This part joins two tubes of a lamp's column: it stays fixed on the top end of a 26 mm tube and, by a hand lever, grips or frees the 22 mm tube that slides in it. The lever brings a 10.6 mm shoulder to seat on the part, an M5 screw that reaches 16.4 mm beyond it and about 1,000 N of pull, and its blade sweeps in a plane 13 mm beyond that shoulder. The grip must carry 3 kg along the column and 5 N m of bending; a 23.6 mm bearing on the inner tube, coming up from below, must be stopped level with the 26 mm tube's end; the next joint stands on top when the column is down, so height is limited to 45 mm; 20,000 a year, for indoor use.

One grip is permanent and the other works daily, so they must not disturb each other. The collar is slit along one side, and a 2 mm cross slit, about a third of the way round, parts the two halves there. Each half then closes alone.

It is injection moulded in PA6-GF30, stiff enough to clamp and springy enough to reopen. The wall is about 3.1 mm at its ends and the height 35 mm. The lower bore is 26.1 mm, closed by an M4 screw and nut. The upper bore is 22.2 mm; gripping the tube takes up about 0.6 mm of the 2 mm slit. The step between the bores is the stop for the bearing.

Both nuts sit in hexagonal pockets, so they need no spanner. The body stays 3.7 mm behind the lever's blade. The grip depends on friction and must be tested.

The part in CadQuery (millimetres):

```python
"""Large collar."""

from math import cos, radians, sin, tan
import cadquery as cq

DRAFT = 0.6
PLAY = 0.2  # on moulded running fits
TIGHT = 0.08  # on hexagons in their pockets; in use the screw draws each onto the pocket's floor
SLIT = 2
TUBES = ((26, 1), (22, 0.7), (19, 0.7), (16, 1))  # diameter, wall
COLLAR_H, COLLAR_SEAT, COLLAR_WALL = 35, 17, 3.2
FIX_Z, LEVER_Z, EAR_OUT, EAR_Y, NUT_Y = 8, 27, 7.5, 7, 3.5
COLUMN_D = TUBES[0][0]
NUTS = {4: (7, 3.2), 5: (8, 4.7), 8: (13, 6.8)}  # across flats, height


def block(plane, at, w, h, rise, taper=DRAFT):
    """A drafted block on a base of w x h; a negative rise goes against the plane's normal, a negative taper widens."""
    less = 2 * abs(rise) * tan(radians(taper))
    return (
        cq.Workplane(plane, origin=at)
        .rect(w, h)
        .workplane(offset=rise)
        .rect(w - less, h - less)
        .loft(ruled=True)
    )


def hexagon(at, across, depth):
    r = across / 2 / cos(radians(30))
    corners = [(r * cos(radians(a)), r * sin(radians(a))) for a in range(0, 360, 60)]
    return cq.Workplane("XZ", origin=at).polyline(corners).close().extrude(-depth)


def collar_screws(i):
    """Places of the fixing screw and of the lever, as x and z."""
    return (TUBES[i][0] / 2 + EAR_OUT, FIX_Z), (TUBES[i + 1][0] / 2 + EAR_OUT, LEVER_Z)


def collar_slit(side):
    """The slit above (1) or below (-1) the collar's shoulder."""
    return block("XY", (COLUMN_D, 0, COLLAR_SEAT), 2 * COLUMN_D, SLIT, side * COLLAR_H, -DRAFT)


i = 0

lower, upper = TUBES[i][0] / 2, TUBES[i + 1][0] / 2
fix, lever = collar_screws(i)

half = (
    cq.Sketch()
    .arc(
        (lower + COLLAR_WALL, 0),
        (lower + COLLAR_WALL + 0.1, FIX_Z),
        (upper + COLLAR_WALL, COLLAR_H),
    )
    .segment((upper + COLLAR_WALL, COLLAR_H), (0, COLLAR_H))
    .segment((0, COLLAR_H), (0, 0))
    .segment((0, 0), (lower + COLLAR_WALL, 0))
    .assemble()
    .vertices("not <X")
    .fillet(0.8)
)
collar = cq.Workplane("XZ").placeSketch(half).revolve(360, (0, 0, 0), (0, 1, 0))

for (x, z), height, past in ((fix, 11.5, 5.5), (lever, 13.5, 6.5)):
    ear = cq.Sketch().rect(x + past, height).vertices().fillet(2)
    collar = collar.union(
        cq.Workplane("XZ", origin=((x + past) / 2, 0, z))
        .placeSketch(ear)
        .extrude(EAR_Y, both=True, taper=1)
    )

collar = collar.cut(cq.Workplane("XY").circle(lower + PLAY / 4).extrude(COLLAR_SEAT))
collar = collar.cut(cq.Workplane("XY").circle(upper + PLAY / 2).extrude(COLLAR_H))
collar = collar.cut(collar_slit(1)).cut(collar_slit(-1))

# the cross slit lets each half close alone
for side in (1, -1):
    collar = collar.cut(
        block("XZ", (lower + 6, 0, COLLAR_SEAT - SLIT / 2), 2 * lower, SLIT, side * 2 * lower, -DRAFT)
    )

for (x, z), d in ((fix, 4), (lever, 5)):
    collar = collar.cut(
        cq.Workplane("XZ", origin=(x, 0, z)).circle(d / 2 + PLAY).extrude(EAR_Y, both=True)
    )
    collar = collar.cut(hexagon((x, NUT_Y, z), NUTS[d][0] - TIGHT, lower))

for (x, z), y, r1, r2 in ((fix, NUT_Y, 3.6, 3.8), (lever, EAR_Y, 5.7, 5.9)):
    collar = collar.cut(
        cq.Workplane(obj=cq.Solid.makeCone(r1, r2, lower, cq.Vector(x, -y, z), cq.Vector(0, -1, 0)))
    )

result = collar
```
